- Job: the magnetic back of a ten-pole servo rotor. It carries the magnets and passes their torque to the shaft.
- Magnets: ten arcs, inner radius 29, 55 long, 31° wide, spaced 36°, bonded on. Each sends about 0.73 mWb, half of which returns through the core to either neighbour.
- Shaft: ground seat 32.04 across and 55 long, ending at a 38 mm shoulder. The core goes on from the other end.
- Torque: 27 N m peak, reversing. Speed 3000 rpm.
- The machine starts and stops constantly, so inertia should be low.
- The rotor is balanced after assembly.
- Quantity: 3,000 a year.

Flux, grip and low inertia decide this piece. C45 steel carries the flux and can be turned from thick tube, which saves boring out the middle. The bore is ground last.

The 32 mm bore gives 0.04 mm of interference on the shaft. Even if only the 2.5 mm ring inside the holes is counted, that grips with some hundreds of newton metres against 27, so no key is needed. A 1 mm lead-in at one end starts the press.

The wall is 13 mm. Half a pole's flux, 0.365 mWb, through 13 x 55 mm gives only 0.5 T, so there is metal to spare. Ten 6 mm holes on a 21.5 mm radius take out 120 g and about an eighth of the core's inertia. Each lies behind the middle of a magnet, where the flux parts to both sides and the core carries least.

The part in CadQuery (millimetres):

```python
"""Rotor core."""

import cadquery as cq

LEAD_IN = 0.5
POLES = 10
SHEET_T, SHEETS = 0.5, 110
STACK_L = SHEET_T * SHEETS
CORE_D = 58
CORE_SEAT = 32
CORE_HOLE, CORE_HOLE_R = 6, 21.5

r, bore = CORE_D / 2, CORE_SEAT / 2
result = (
    cq.Workplane("XZ")
    .polyline([(bore + 2 * LEAD_IN, 0), (r, 0), (r, STACK_L), (bore, STACK_L), (bore, 2 * LEAD_IN)])
    .close()
    .revolve(360, (0, 0), (0, 1))
    .cut(
        cq.Workplane("XY")
        .polarArray(CORE_HOLE_R, 0, 360, POLES)
        .circle(CORE_HOLE / 2)
        .extrude(STACK_L)
    )
)
```
